Belt drives run on both outer sides of a robot's wrist and must be closed against dust, oil mist and fingers.

Each side is a flat face, 154 mm high, with round ends about two centres: the bend axis, our datum, and a point 255 mm back. Pulleys 51 mm across stand 15 mm proud of it. One side has them at 0 and 195 mm, the other at 0 and 260 mm, and the rear one shifts 2 mm either way. The cover sits 1 mm off the face on a gasket.

M4 threads are at (−68, 0), (127.5, ±68), (299, ±52) and (323, 0) mm, the first number running back from the axis. The cover bears no working load but will be knocked by fixtures and tools. It comes off for belt changes. We need 600 a year, two for each robot.

The longer belt sets the room. A cover made for it also fits the shorter one, and if it is symmetrical about its length it fits either side. One pattern then makes all 600. I sand cast it in A356, which stands knocks, then face the rim and paint it.

The dome is 22 mm high with a 4 mm roof, which leaves 4 mm over the pulleys. Its sides have 3 degrees of draft and a 16 mm edge radius, so that a passing tool slides off. A 4.5 mm rim follows the edge of the face.

The dome ends 300 mm back, short of the rim, so the three rear screws stand on open flange. The other three would meet the dome's side. There, 13 mm notches are milled down to the rim, and 19 mm bosses inside keep 3 mm of wall round them.

The model, in build123d:

```python
"""Wrist cover."""

import math
from functools import cache
from typing import NamedTuple
from build123d import *

LEAD_IN = 0.5
CLEARANCE = {3: 3.4, 4: 4.5, 5: 5.5, 6: 6.6, 8: 9, 10: 11, 12: 13.5, 16: 17.5}
COUNTERBORE = {3: 6.5, 4: 8, 5: 10, 6: 11, 8: 15, 10: 18, 12: 20, 16: 26}
FORK_R = 78
FORK_SPAN = 255
OVAL_T, OVAL_H, OVAL_WALL, OVAL_DOME_R, OVAL_DOME_SPAN, OVAL_EDGE, OVAL_SCREW_R = 4.5, 22, 4, 74, 226, 16, 68
UP = (Align.CENTER, Align.CENTER, Align.MIN)
FLIP = Rot(180, 0, 0)


def lift(h):
    return Pos(0, 0, h)


def polar(r, angle):
    return r * math.cos(math.radians(angle)), r * math.sin(math.radians(angle))


class Holes(NamedTuple):
    """Drilled holes; z of each place points out of the face. thread: size and depth. sink: a counterbore's diameter and depth. run_in: what a cast face may stand above the place."""
    name: str
    places: list
    d: float
    depth: float
    through: bool = False
    thread: tuple = None
    sink: tuple = None
    reamed: bool = False
    run_in: float = 0


class Seat(NamedTuple):
    """A round face or bore; the place is the middle of its floor. cored: the diameter that is open before. A fit has a lead-in."""
    name: str
    place: Location
    d: float
    height: float
    cored: float = 0
    fit: bool = False


class Flat(NamedTuple):
    """A face or pocket of any outline. open: the cutter may run out over its edge."""
    name: str
    place: Location
    corners: list
    height: float
    open: bool = True


def clear(name, places, size, depth, sink=0):
    return Holes(name, places, CLEARANCE[size], depth, True, sink=(COUNTERBORE[size], sink) if sink else None)


def oblong(x0, x1, y0, y1, r=0):
    return [(x0, y0, r), (x1, y0, r), (x1, y1, r), (x0, y1, r)]


def outline(corners, plane=Plane.XY):
    """A face from corners (u, v) or (u, v, radius)."""
    face = Face(Wire.make_polygon([c[:2] for c in corners]))
    for c in corners:
        if len(c) > 2 and c[2]:
            face = face.fillet_2d(c[2], [face.vertices().sort_by_distance((*c[:2], 0))[0]])
    return plane.location * (face if face.normal_at().Z > 0 else -face)


def post(place, d, height, mode=Mode.ADD, draft=0.0):
    with Locations(place):
        if draft:
            Cone(d / 2, d / 2 - height * math.tan(math.radians(draft)), height, align=UP, mode=mode)
        else:
            Cylinder(d / 2, height, align=UP, mode=mode)


def prism(corners, place, height, mode=Mode.ADD, draft=0.0):
    extrude(outline(corners, Plane(place)), height, taper=draft, mode=mode)


def machine(features):
    """Cuts faces, seats and holes into the part in hand."""
    faces, holes = [], []
    for f in features:
        if isinstance(f, Flat):
            faces.append(f.place * Solid.extrude(outline(f.corners), (0, 0, f.height)))
        elif isinstance(f, Seat):
            r = f.d / 2
            mouth = [(r, f.height - LEAD_IN), (r + LEAD_IN, f.height)] if f.fit else [(r, f.height)]
            faces.append(f.place * Solid.revolve(outline([(0, 0), (r, 0), *mouth, (0, f.height)], Plane.XZ), 360, Axis.Z))
        else:
            steps = {depth: d for d, depth in ((f.d, f.depth), *filter(None, (f.thread, f.sink)))}
            depths = [-f.run_in, *sorted(steps)]
            wall = [(steps[z1] / 2, -z) for z0, z1 in zip(depths, depths[1:]) for z in (z0, z1)]
            hole = Solid.revolve(outline([(0, f.run_in), *wall, (0, -f.depth)], Plane.XZ), 360, Axis.Z)
            holes += [place * hole for place in f.places]
    for tools in filter(None, (faces, holes)):
        add(tools, mode=Mode.SUBTRACT)


COVER_STOCK = 2


def stadium(x0, x1, r):
    return oblong(x0 - r, x1 + r, -r, r, r - 0.01)


OVAL_SCREWS = [Pos(-OVAL_SCREW_R, 0), Pos(FORK_SPAN / 2, OVAL_SCREW_R), Pos(FORK_SPAN / 2, -OVAL_SCREW_R), *(Pos(FORK_SPAN, 0) * Pos(*polar(OVAL_SCREW_R, a)) for a in (-50, 0, 50))]
OVAL_CUTS = [
    Flat("rim", FLIP, stadium(0, FORK_SPAN, FORK_R), COVER_STOCK),
    *(Seat("screw notch", p * lift(OVAL_T), 13, OVAL_H - OVAL_T) for p in OVAL_SCREWS[:3]),
    clear("screws", [p * FLIP for p in [Pos(q.position.X, q.position.Y) for q in OVAL_SCREWS]], 4, OVAL_T),
]


@cache
def oval_body():
    with BuildPart() as part:
        prism(stadium(0, FORK_SPAN, FORK_R - 1), lift(-COVER_STOCK), OVAL_T + COVER_STOCK, draft=3)
        with BuildPart() as dome:
            prism(stadium(0, OVAL_DOME_SPAN, OVAL_DOME_R), lift(2), OVAL_H - 2, draft=3)
            fillet(dome.edges().group_by(Axis.Z)[-1], OVAL_EDGE)
    return part.part


@cache
def oval_room():
    with BuildPart() as part:
        prism(stadium(0, OVAL_DOME_SPAN, OVAL_DOME_R - OVAL_WALL + 0.2), lift(-COVER_STOCK), OVAL_H - OVAL_WALL + COVER_STOCK, draft=3)
        fillet(part.edges().group_by(Axis.Z)[-1], OVAL_EDGE - OVAL_WALL)
        for p in OVAL_SCREWS[:3]:  # bosses under the notches
            post(p * lift(-COVER_STOCK), 19, OVAL_H, Mode.SUBTRACT, -3)
    return part.part


with BuildPart() as part:
    add(oval_body())
    add(oval_room(), mode=Mode.SUBTRACT)
    machine(OVAL_CUTS)

result = part.part
```
